The touch display of a disinfection robot needs a front frame that carries it and closes its housing against fog and wiping. The display's glass is 230 × 162 × 1.1 mm, and the module behind it 222 × 140 mm. The housing's rim is 264 × 192 mm with 8 mm corners, and its floor lies 6.5 mm below the rim. Six 2.9 × 9.5 mm tapping screws come up through this 2.5 mm floor, at 0 and ±100 mm across and ±76 mm along from the centre. A rubber frame, 4 mm thick, lies on the rim and should be squeezed to 3.4 mm. Fingers press on the glass, and for repair the display should lift out together with this part. 300 a year.

Six screw bosses, a stepped window and a visible face in one piece suit a mould. ABS fills it well and takes tapping screws. The frame's walls have 2° of draft, and the mould parts at the underside without slides.

The frame is 3.5 mm thick and matches the housing's rim. The glass lies in a recess as deep as itself, so the front is flush to about 0.1 mm, the thickness of the adhesive, with 0.4 mm of play all round. Under it a ledge 2.4 mm thick, 3.8 mm wide at the ends and 10.8 mm along the sides, takes the fingers' pressure. The window clears the module by about 0.5 mm. Neutral-cure silicone on the ledge, pressed down to 0.1 mm, bonds the display in. It also fills the play round the glass, so that fog stays out and the front wipes clean.

The bosses stand under the wide ledges, out of sight. They are 9.9 mm long and land on the housing's floor, so tightening the screws always leaves the rubber beside them at 3.4 mm. Their 2.3 mm holes are 8 mm deep, for the 7 mm of screw that comes through.

Between the screws the frame is too limp for solid rubber. Even a soft grade of 1.7 MPa, squeezed by 15% on the housing's 2.5 mm wall, pushes back with 0.15 × 1.7 × 2.5 = 0.64 N/mm. Over the 152 mm between the screws at each end, that would bow the frame and its bonded glass by about 4 mm, and only 0.6 mm of squeeze is there to lose, so fog could get in. So the rubber frame's designer is asked to make it of soft closed-cell EPDM foam, in the same outline and 4 mm thick. At about 0.02 MPa it pushes back with 0.05 N/mm, the ends rise by about 0.3 mm, and the foam stays squeezed all round.

CAD program (CadQuery, mm):

```python
"""Screen bezel. It comes off the housing with the display on.
z = 0 is the frame's underside, 3.4 above the housing's rim; the bosses point down."""

import cadquery as cq

SCREEN_W = 264
SCREEN_L = 192
SCREEN_R = 8
MOULD_WALL, MOULD_DRAFT = 2.5, 2
STAND_H = 18
BACK_H = 9
SEAL_GAP = 3.4  # for a seal of soft closed-cell foam, 4 thick; solid rubber would bow the frame
BEZEL_T = 3.5
GLASS_W, GLASS_L, GLASS_T, LCD_W, LCD_L = 230, 162, 1.1, 222, 140
BEZEL_W0 = STAND_H + BACK_H + SEAL_GAP
BEZEL_SCREWS = [(x, y) for x in (-100, 0, 100) for y in (-76, 76)]  # from below


def block(w, l, z0, z1, r, draft):
    """A prism from z0 to z1 with corner radius r, which narrows toward z1 by the draft."""
    plane = cq.Plane(origin=(0, 0, z0), xDir=(1, 0, 0), normal=(0, 0, z1 - z0))
    outline = cq.Sketch().rect(w, l).vertices().fillet(r)
    return cq.Workplane(plane).placeSketch(outline).extrude(abs(z1 - z0), taper=draft)


def bezel_body():
    return (
        block(SCREEN_W, SCREEN_L, 0, BEZEL_T, r=SCREEN_R, draft=MOULD_DRAFT)
        .faces(">Z").edges().fillet(2)
        .cut(block(GLASS_W + 0.8, GLASS_L + 0.8, BEZEL_T, BEZEL_T - GLASS_T, r=2.4, draft=MOULD_DRAFT))
        .cut(block(LCD_W + 1.2, LCD_L + 1.2, BEZEL_T, 0, r=1, draft=MOULD_DRAFT))
    )


foot = STAND_H + MOULD_WALL - BEZEL_W0
boss = cq.Solid.makeCone(6 / 2, 6.4 / 2, -foot)
screws = cq.Workplane("XY", origin=(0, 0, foot)).pushPoints(BEZEL_SCREWS)
bosses = screws.eachpoint(lambda loc: boss.moved(loc), useLocalCoordinates=True)
bores = screws.circle(2.3 / 2).extrude(8)

result = bezel_body().union(bosses).cut(bores)
```
